- Job: the wrist of a palletizing robot. It hangs on the forearm's tip, is kept level by a link, and holds the drive of the tool flange.
- Datum: the hinge axis, in the middle of the forearm's eye. x forward, y up, z toward the link.
- The eye is 110 mm wide and 57 in radius. The forearm swings from 21° above to 110° below level.
- Hinge: a taper roller bearing of 85 mm outside diameter and a seal on either side, between z = 60 and 115.
- Link pin: 60 mm, at x = 333, y = 265, seated from z = 60 to 125. The link pulls at z = 165.
- Drive axis: vertical, at x = 250. The reducer (spigot 160, flange 190) is screwed on from below at y = -88. The motor (110 square, spigot 95) stands at y = 8.
- Also carried, on the side away from the link: the harness bracket, by two M6 28 mm apart at x = 215, y = 20, z = -115, and the vacuum ejector's stay, by two M5 14 mm apart at x = 250, y = -72, z = -100.
- Loads: 1,770 N at the tool. At the end stop, a block of 86 x 64 mm pushes with 71 kN at x = 130, y = 134, z = 83, forward and 21.5° down; the link then pulls with 57 kN.
- 150 a year.

Three axes have to stay true to each other, so I make the wrist one piece of ductile iron, cast in a package of sand cores. The motor stands in a cup, 113 mm in radius, that is open toward the forearm to let it swing. The reducer's seat and the motor's spigot are bored from below in one set-up, through the 26 mm wall between them. The two hinge seats are line-bored, which keeps their bearings in line.

The link pulls to one side, at z = 165. So the main frame lies on that side: a plate 48 mm thick that joins hinge, cup and link pin. Its outer face has a pocket 12 mm deep, and there is one opening through it. Beside the motor's foot, up to y = 34, its inner face is relieved by 14 mm for the cutter that faces the motor's pad, which leaves 22 mm behind the pocket.

The end stop's 71 kN arrive near the same plane. A lug nearly as large as the block, 60 mm wide to its 64, meets it squarely and runs straight into the frame. A thinner wall on the far side ties the second hinge bearing to the cup.

The part in build123d (millimetres):

```python
"""Wrist housing."""

import math
from functools import cache
from typing import NamedTuple
from build123d import *

FOREARM = 1400
ROCKER_ARM = 425
FRONT_ANGLE = 38.5
TOOL_X = 250
FOREARM_RANGE = (-110, 21)  # degrees above level
OVERRUN = 1.5  # degrees from the end of a range to its buffer
DRAFT = 1.5
STOCK = 3
LEAD = 1  # lead-in chamfer of a bore
PITCH = {3: 0.5, 4: 0.7, 5: 0.8, 6: 1, 8: 1.25, 10: 1.5, 12: 1.75, 16: 2, 20: 2.5}


class Buffer(NamedTuple):
    """A block of polyurethane, 95 Shore A, on a steel back. Its face lies flat on the stop lug when the two meet."""
    radial: float
    axial: float
    height: float
    reach: float  # from the hinge axis to its middle, along the forearm
    level: float

    @property
    def size(self):
        return max(self.radial, self.axial), min(self.radial, self.axial)


WRIST_BUFFER = Buffer(86, 64, 20, 172, 83)  # 71 kN, with the forearm lowered


class Taper(NamedTuple):
    """A taper roller bearing, ISO 355."""
    number: int
    bore: float
    outside: float
    width: float
    cone: float
    cup: float
    grams: tuple  # cup, cone


HINGE_BEARING = Taper(33110, 50, 85, 26, 26, 20, (200, 390))
SLIDING = 0.02
HINGE_SEAL = (65, HINGE_BEARING.outside + SLIDING, 8)
PIN_ROOT, ROOT_DEPTH = 60, 65
HOST = (60, 125)  # levels of the link pin's seat
EYE_R = 53
CAP_D = 100
CAP_PCD = 86
HINGE_LUG = (60, 115)
HINGE_R = 58
HINGE_CAP_PCD = 98


class Reducer(NamedTuple):
    """A cycloidal reducer. Its z runs from the face that the case is screwed to toward the output."""
    flange: float
    flange_t: float
    spigot: float
    back: float  # the spigot's length behind the flange
    rear: float  # how far the carrier reaches behind it
    front: float  # where the case ends
    output: float  # the carrier's face
    carrier: float
    pcd: float
    screws: int
    screw: int
    sun: float  # outside diameter of the input gear
    crank_r: float
    rows: tuple  # output screws: thread, circle, how many in each of three groups, degrees between them
    groups: float  # where the first group lies
    ratio: float
    grams: tuple  # case, carrier, a disc, a crank, a main bearing, input gear


class Plug(NamedTuple):
    """A circular plug. Power and signal plugs differ in size, so that they can't be crossed."""
    thread: float
    pitch: float
    d: float
    length: float  # beyond the socket's mouth


class Servo(NamedTuple):
    """An AC servo motor with brake and encoder. Its flange is on z = 0, its shaft points to +z."""
    square: float
    length: float
    spigot: float
    pcd: float
    screw: int
    shaft: float
    shaft_l: float
    key: tuple  # DIN 6885: width, height over the shaft
    grams: int
    plug: Plug


REDUCER4 = Reducer(190, 15, 160, 20, 25, 34, 38, 130, 175, 16, 8, 20, 31, ((10, 104, 2, 24),), 0, 81, (2520, 3080, 1260, 205, 195, 160))
WRIST_PLUG = Plug(23, 1, 27, 48)
MOTOR_SPIGOT_L = 6
MOTOR_O_RING_STEP = (2.8, 1.6)
SERVO_WRIST = Servo(110, 225, 95, 130, 8, 19, 45, (6, 2.5), 7500, WRIST_PLUG)
MOTOR4_PAD = 8
WRIST_SEAT = -88


def polar(start, length, angle):
    return start[0] + length * math.cos(math.radians(angle)), start[1] + length * math.sin(math.radians(angle))


FRONT_ARM = polar((0, 0), ROCKER_ARM, FRONT_ANGLE)
X, Y, Z = Vector(1, 0, 0), Vector(0, 1, 0), Vector(0, 0, 1)


def seat(at, out):
    """The frame on a face: z points out of it."""
    along = Y if abs(out.X) > 0.9 else X
    return Plane(origin=at, x_dir=along - out * along.dot(out), z_dir=out).location


def spot(place, x=0, y=0, z=0):
    return (place * Pos(x, y, z)).position


def way(place, direction=Z):
    return spot(place, *direction) - place.position


def ring(place, d, count, start=0):
    return [spot(place, *polar((0, 0), d / 2, start + 360 * k / count)) for k in range(count)]


def case_screws(unit, place):
    return ring(place, unit.pcd, unit.screws, 180 / unit.screws)


FLIP = Rot(180, 0, 0)
REDUCER4_SEAT = seat((TOOL_X, WRIST_SEAT, 0), -Y)
MOTOR4_SEAT = seat((TOOL_X, MOTOR4_PAD, 0), -Y) * Rot(0, 0, -90)


def path(arcs, plane):
    """The closed wire through arcs (start, middle, end), joined by straight lines; a sharp corner has no middle."""
    edges, at = [], lambda p: plane.from_local_coords(tuple(p))
    for (start, middle, end), (following, _, _) in zip(arcs, arcs[1:] + arcs[:1]):
        if middle:
            edges.append(Edge.make_three_point_arc(at(start), at(middle), at(end)))
        edges.append(Edge.make_line(at(end), at(following)))
    return Wire(edges)


def outline(corners, plane=Plane.XY):
    """A polygon of corners (x, y, radius)."""
    if sum(a[0] * b[1] - a[1] * b[0] for a, b in zip(corners, corners[1:] + corners[:1])) < 0:
        corners = corners[::-1]
    arcs, points = [], [Vector(c[0], c[1]) for c in corners]
    for k, (here, (_, _, r)) in enumerate(zip(points, corners)):
        a, b = (points[k - 1] - here).normalized(), (points[(k + 1) % len(points)] - here).normalized()
        half = math.acos(a.dot(b)) / 2
        reach = r / math.tan(half)
        arcs.append((here + a * reach, here + (a + b).normalized() * (r / math.sin(half) - r), here + b * reach) if r else (here, None, here))
    return Face(path(arcs, plane))


def belt(circles, plane=Plane.XY):
    """The outline that a belt takes, anticlockwise, round circles (x, y, radius); a negative radius is a hollow."""
    normals = []
    for (x0, y0, r0), (x1, y1, r1) in zip(circles, circles[1:] + circles[:1]):
        normals.append(math.degrees(math.atan2(y1 - y0, x1 - x0) - math.acos((r0 - r1) / math.hypot(x1 - x0, y1 - y0))))
    arcs = []
    for k, (x, y, r) in enumerate(circles):
        turn = (normals[k] - normals[k - 1]) % 360 if r > 0 else -((normals[k - 1] - normals[k]) % 360)
        arcs.append(tuple(Vector(*polar((x, y), r, normals[k - 1] + turn * part)) for part in (0, 0.5, 1)))
    return Face(path(arcs, plane))


def oblong(x, y, length, width, r, angle=0):
    return Pos(x, y) * Rot(0, 0, angle) * outline([(-length / 2, -width / 2, r), (length / 2, -width / 2, r), (length / 2, width / 2, r), (-length / 2, width / 2, r)])


def slab(face, start, end, edge=0, draft=DRAFT):
    """The face, carried from level start to level end with draft, and rounded there."""
    up = Z * abs(end - start)
    body = Solid.extrude_taper(face, up, draft) if draft else Solid.extrude(face, up)
    if edge:
        body = body.fillet(edge, body.faces().sort_by(Axis.Z)[-1].edges())
    return Pos(0, 0, start) * (body if end > start else body.mirror(Plane.XY))


def parted(face, low, parting, high, edge=0, draft=DRAFT):
    return [slab(face, parting, low, edge, draft), slab(face, parting, high, edge, draft)]


def revolved(profile, place=Location()):
    """A round body from corners (radius, z) or (radius, z, rounding)."""
    return place * Solid.revolve(outline([(*p, 0)[:3] for p in profile], Plane.XZ), 360, Axis.Z)


def rod(d, start, end, place=Location()):
    return place * Solid.make_cylinder(d / 2, abs(end - start), Plane.XY.offset(min(start, end)))


def boss(at, r, low, parting, high, edge=2, draft=DRAFT):
    """A round boss of radius r at the parting, with draft to either end."""
    lean = lambda z: (r - abs(z - parting) * math.tan(math.radians(draft)), z, edge if z != parting else 0)
    return revolved([(0, low), *[lean(z) for z in sorted({low, parting, high})], (0, high)], Pos(*at))


class Cut(NamedTuple):
    """A machined feature, at each of its spots. The tool comes from the side that out points to."""
    kind: str  # face, edge, bore, hole, counterbore, tap or ream
    name: str
    spots: list
    out: Vector
    d: object  # a diameter; for a face also (length, width, angle); for an edge also its corners
    depth: float  # of a face: how much is cleared above it
    more: float = 0  # face: the opening left in its middle; bore: its size before; tap: its pitch; edge: its side


def face(name, spots, out, d, opening=0, clear=STOCK + 1):
    return Cut("face", name, [Vector(p) for p in spots], out, d, clear, opening)


def bore(name, spots, out, d, depth, before=None):
    return Cut("bore", name, [Vector(p) for p in spots], out, d, depth, d - 2 * STOCK if before is None else before)


def tap(name, spots, out, d, depth, pitch=0):
    return Cut("tap", name, [Vector(p) for p in spots], out, d, depth, pitch or PITCH[d])


def drilled(cut):
    """The drill for a hole, a thread or a reamed hole: its diameter and the depth of its full diameter."""
    if cut.kind == "tap":
        return round(cut.d - cut.more + 0.001, 1), cut.depth + 3 * cut.more
    return (round(cut.d - (0.5 if cut.d > 13 else 0.2), 1), cut.depth + 0.5) if cut.kind == "ream" else (cut.d, cut.depth)


def tool_shape(cut):
    if cut.kind == "face" and isinstance(cut.d, tuple):
        return slab(oblong(0, 0, *cut.d[:2], 9, cut.d[2]), 0, cut.depth, draft=0)
    if cut.kind == "edge" and isinstance(cut.d, list):
        grown, low = lambda by: Face(outline(cut.d).outer_wire().offset_2d(by)), -cut.depth - 0.5
        return slab(grown(1), low, 0.5, draft=0) - slab(grown(0.5), low, 0.5, draft=45) if cut.more > 0 else slab(grown(-low), 0.5, low, draft=45)
    r = cut.d / 2
    if cut.kind == "edge":
        return revolved([(r - cut.depth - 0.5, 0.5), (r + 0.5, -cut.depth - 0.5), (r + 0.5, 0.5)])
    if cut.kind == "face":
        return revolved([(cut.more / 2, 0), (r, 0), (r, cut.depth), (cut.more / 2, cut.depth)])
    if cut.kind == "bore":
        return revolved([(0, 0.5), (r + LEAD + 0.5, 0.5), (r, -LEAD), (r, -cut.depth), (0, -cut.depth)])
    if cut.kind == "counterbore":
        return rod(cut.d, 0.5, -cut.depth)
    d, depth = drilled(cut)
    steps = [(r, -cut.depth), (d / 2, -cut.depth)] if cut.kind != "hole" else []
    return revolved([(0, 0.5), (r, 0.5), *steps, (d / 2, -depth), (0, -depth - 0.3 * d)])


def machine(cuts):
    """Takes the features off the piece that is being built."""
    for kind in ("face", "edge", "bore", "counterbore", "hole", "tap", "ream"):
        for cut in cuts:
            if cut.kind == kind:
                shape = tool_shape(cut)
                add([seat(p, cut.out) * shape for p in cut.spots], mode=Mode.SUBTRACT, clean=False)


def motor_cuts(servo, place, pad, wall=0):
    """With a wall given, the spigot's seat is bored through it from the reducer's side, in one set-up with the reducer's seat."""
    out, (width, depth) = -way(place), MOTOR_O_RING_STEP
    core = servo.spigot - 2 * STOCK - 2 if wall else 56
    spigot = bore("motor spigot", [spot(place, z=wall)], -out, servo.spigot, wall) if wall else bore("motor spigot", [spot(place, z=depth)], out, servo.spigot, MOTOR_SPIGOT_L, core)
    return [face("motor pad", [place.position], out, pad, 0 if isinstance(pad, tuple) else core), face("motor O-ring", [spot(place, z=depth)], out, servo.spigot + 2 * width, core), spigot,
            tap("motor screws", ring(place, servo.pcd, 4, 45), out, servo.screw, 1.75 * servo.screw)]


def reducer_cuts(unit, place, land):
    out = way(place)
    return [face("reducer face", [place.position], out, land, unit.spigot - 2 * STOCK - 2), bore("reducer spigot", [place.position], out, unit.spigot, unit.back + 2),
            tap("reducer screws", case_screws(unit, place), out, unit.screw, 1.75 * unit.screw)]


def host_cuts(at):
    """The through seat of a link pin, with the screws of its cover."""
    back, front = (Vector(*at, z) for z in HOST)
    return [face("pin boss", [front], Z, 2 * EYE_R + 22, 48), face("pin boss", [back], -Z, CAP_D + 4, 48), bore("pin seat", [front], Z, PIN_ROOT, ROOT_DEPTH + 1),
            tap("cover screws", ring(seat(back, -Z), CAP_PCD, 6, 30), -Z, 6, 17)]


PAD_SCREWS = [(-14, 0), (14, 0)]
PEDESTAL_TOP_Y = 52
PEDESTAL_SEAT = Pos(FOREARM - WRIST_BUFFER.reach, PEDESTAL_TOP_Y, WRIST_BUFFER.level) * Rot(DRAFT - 90, 0, 0)
CUP_R, CUP_BOTTOM, GEAR_ROOF, FRAME = 113, -52, -18, (64, 112)
FRAME_RELIEF = 34  # the frame is relieved only this high, for the cutter that faces the motor's pad, and has its full thickness above
WRIST_PORT, WRIST_VENT = Vector(TOOL_X, -28, CUP_R + 1), Vector(TOOL_X - 66, -5, 0)
WRIST_PAD = Pos(TOOL_X - 35, 20, -CUP_R - 2) * FLIP
STAY_PAD, STAY_SCREWS = Pos(TOOL_X, -72, -100) * FLIP, [(-7, 0), (7, 0)]
WRIST_LUG = Rot(0, 0, FOREARM_RANGE[0] - OVERRUN) * Pos(-FOREARM, 0) * PEDESTAL_SEAT * Pos(0, 0, WRIST_BUFFER.height)  # where the buffer's face arrives


@cache
def wrist_casting():
    upright, spigot = Pos(TOOL_X, 0) * Rot(-90, 0, 0), SERVO_WRIST.spigot / 2 - STOCK
    side = outline([(0, -50, 4), (262, -50, 10), (290, 70, 200), (372, 236, 10), (300, 302, 10), (86, 62, 60), (0, 40, 4)])
    with BuildPart() as wrist:
        add(revolved([(0, WRIST_SEAT - STOCK), (96, WRIST_SEAT - STOCK, 2), (98, CUP_BOTTOM - 2, 6), (CUP_R, CUP_BOTTOM, 10), (CUP_R - 1, 215), (0, 215)], upright))
        rim = outline([(64, -130, 0), (64, -52, 60), (150, 30, 80), (196, 80, 0), (196, 130, 0), (260, 130, 0), (260, -130, 0)], Plane.YZ.offset(100))
        add(Solid.extrude(rim, X * 300), mode=Mode.SUBTRACT)
        add(slab(oblong(150, 130, 180, 270, 12), -66, 130, draft=0), mode=Mode.SUBTRACT)  # open toward the forearm
        add(parted(side, FRAME[0], sum(FRAME) / 2, FRAME[1], 4))
        add(parted(outline([(0, -50, 4), (TOOL_X - 4, -50, 4), (TOOL_X - 4, 56, 4), (0, 46, 4)]), -110, -90, -70, 4))
        add(slab(outline([(68, -48, 5), (190, -48, 5), (190, -18, 5), (74, -24, 5)]), -80, 80, draft=0))
        top, foot = (spot(WRIST_LUG, x, 4 - WRIST_BUFFER.axial / 2) for x in (1 - WRIST_BUFFER.radial / 2, WRIST_BUFFER.radial / 2 + 10))
        add(slab(outline([(foot.X, foot.Y, 5), (150, foot.Y, 8), (215, top.Y - 6, 5), (top.X, top.Y, 6)]), top.Z, WRIST_BUFFER.level - WRIST_BUFFER.axial / 2, 1))  # stop lug, nearly as large as its buffer
        add(revolved([(0, -5), (CUP_R - 12, -5, 8), (CUP_R - 12, FRAME_RELIEF, 10), (0, FRAME_RELIEF)], upright) - slab(oblong(TOOL_X, 100, 300, 300, 10), FRAME[0] + 14, 200, draft=0), mode=Mode.SUBTRACT)
        add(rod(2 * CUP_R - 24, FRAME_RELIEF - 14, 230, upright) - slab(oblong(TOOL_X, 100, 300, 400, 10), FRAME[0] - 1, 200, draft=0), mode=Mode.SUBTRACT)
        add(slab(outline([(72, -26, 10), (226, -26, 16), (336, 226, 8), (286, 262, 8)]), FRAME[1] + 4, FRAME[1] - 12, 4, 10), mode=Mode.SUBTRACT)
        add(slab(belt([(140, 26, 17), (184, 16, 8), (222, 100, 22)]), 130, 40, draft=0), mode=Mode.SUBTRACT)
        add(MOTOR4_SEAT * slab(oblong(0, 0, 114, 114, 22), 18, -STOCK, 1, 0))
        add([boss((0, 0), HINGE_R, *sorted(side * z for z in (HINGE_LUG[0], 88, HINGE_LUG[1] + STOCK))) for side in (1, -1)])
        add(boss(FRONT_ARM, 56, HOST[0] - STOCK, 88, HOST[1] + STOCK))
        add(boss((WRIST_PORT.X, WRIST_PORT.Y), 12, 90, 90, WRIST_PORT.Z, 1))
        add([WRIST_PAD * slab(oblong(0, 0, 58, 32, 8), -22, STOCK, 1), STAY_PAD * slab(oblong(0, 0, 28, 16, 5), -8, STOCK, 1)])
        add(slab(oblong(96, -10, 62, 32, 8), -112, -104, 3, 10), mode=Mode.SUBTRACT)
        # gear room and cored seats
        add(revolved([(0, -130), (REDUCER4.spigot / 2 - STOCK, -130), (REDUCER4.spigot / 2 - STOCK, GEAR_ROOF, 8), (spigot, GEAR_ROOF), (spigot, 30), (0, 30)], upright), mode=Mode.SUBTRACT)
        add([rod(HINGE_BEARING.outside - 2 * STOCK, -130, 130), rod(PIN_ROOT - 2 * STOCK, 40, 140, Pos(*FRONT_ARM))], mode=Mode.SUBTRACT)
    return wrist.part.solid()


def wrist_cuts():
    cuts = [*reducer_cuts(REDUCER4, REDUCER4_SEAT, 200), *motor_cuts(SERVO_WRIST, MOTOR4_SEAT, 146, MOTOR4_PAD - GEAR_ROOF),
            face("stay pad", [STAY_PAD.position], -Z, (38, 22, 0)), tap("stay screws", [spot(STAY_PAD, *p) for p in STAY_SCREWS], -Z, 5, 11.5),
            *host_cuts(FRONT_ARM), tap("grease port", [WRIST_PORT], Z, 10, 40, 1), tap("grease vent", [WRIST_VENT], Y, 10, 16, 1),
            face("bracket pad", [WRIST_PAD.position], -Z, (66, 40, 0)), tap("bracket screws", [spot(WRIST_PAD, *p) for p in PAD_SCREWS], -Z, 6, 12)]
    for out in (Z, -Z):
        lug = out * HINGE_LUG[1]
        cuts += [face("lug", [lug], out, 2 * HINGE_R + 4, 74), bore("bearing seat", [lug], out, HINGE_SEAL[1], HINGE_LUG[1] - HINGE_LUG[0] + 1),
                 tap("cap screws", ring(seat(lug, out), HINGE_CAP_PCD, 6, 30), out, 6, 15)]
    return cuts


with BuildPart() as wrist:
    add(wrist_casting())
    machine(wrist_cuts())

result = wrist.part
```
